A mains-powered laboratory machine needs its rating label: supply, current, speed, serial number and safety marks, all readable from straight behind.

It goes on the back of a painted cast-iron base. The wall there is round, with a radius of 179 mm at the foot, and narrows upward by 1 degree. About 95 mm of its height is free of edges and fillets.

Staff wipe the machine with 70% ethanol, and the label must stay on and legible for the machine's life. Quantity: 1,000 a year.

The label has to follow a curved wall without springing off, so it must be thin and flexible. I choose white PET film, 0.2 mm thick, which stands ethanol, cut by laser and held by adhesive. The print and the adhesive must stand it too, so the text is printed by thermal transfer with a resin ribbon rated for ethanol, and the adhesive is a permanent acrylic with the same rating.

Bent to a 179 mm radius, its surface stretches by only 0.1 / 179 = 0.06%, so the adhesive hardly has to hold it down.

The size is 86 × 35 mm. Across 86 mm the wall turns through 27.5 degrees, and the label's ends fall back about 5 mm from its middle, so all of the text can be read from one place. Over 35 mm of height the wall's taper changes the radius by 0.6 mm, which a plain rectangle can follow.

The corners are square. They are the first places to lift under wiping, so they need firm pressing when the label is applied.

CAD program (build123d, mm):

```python
"""Rating label, drawn bent but upright, with the back of the machine at -y.

Z is the axis of the bend; z = 0 is the label's lower edge, 6.5 mm above the foot of the wall.
On the wall the label leans in by 1 degree, about the middle of that edge.
"""

from math import degrees, radians, tan
from build123d import *

SHEET = 1.5
FOOT_H = 12
BASE_Z = FOOT_H + SHEET
BASE_R = 179
BASE_DRAFT = 1
BASE_STOCK = 4
RATING_LABEL = (86, 35)
RATING_Z = 20
LABEL_T = 0.2
RATING_R = BASE_R - (RATING_Z - BASE_Z + BASE_STOCK) * tan(radians(BASE_DRAFT))

width, height = RATING_LABEL
angle = degrees(width / RATING_R)
with BuildPart() as label:
    with BuildSketch(Plane.XZ.rotated((0, 0, -90 - angle / 2))), Locations((RATING_R, 0)):
        Rectangle(LABEL_T, height, align=Align.MIN)
    revolve(revolution_arc=angle)

result = label.part
```
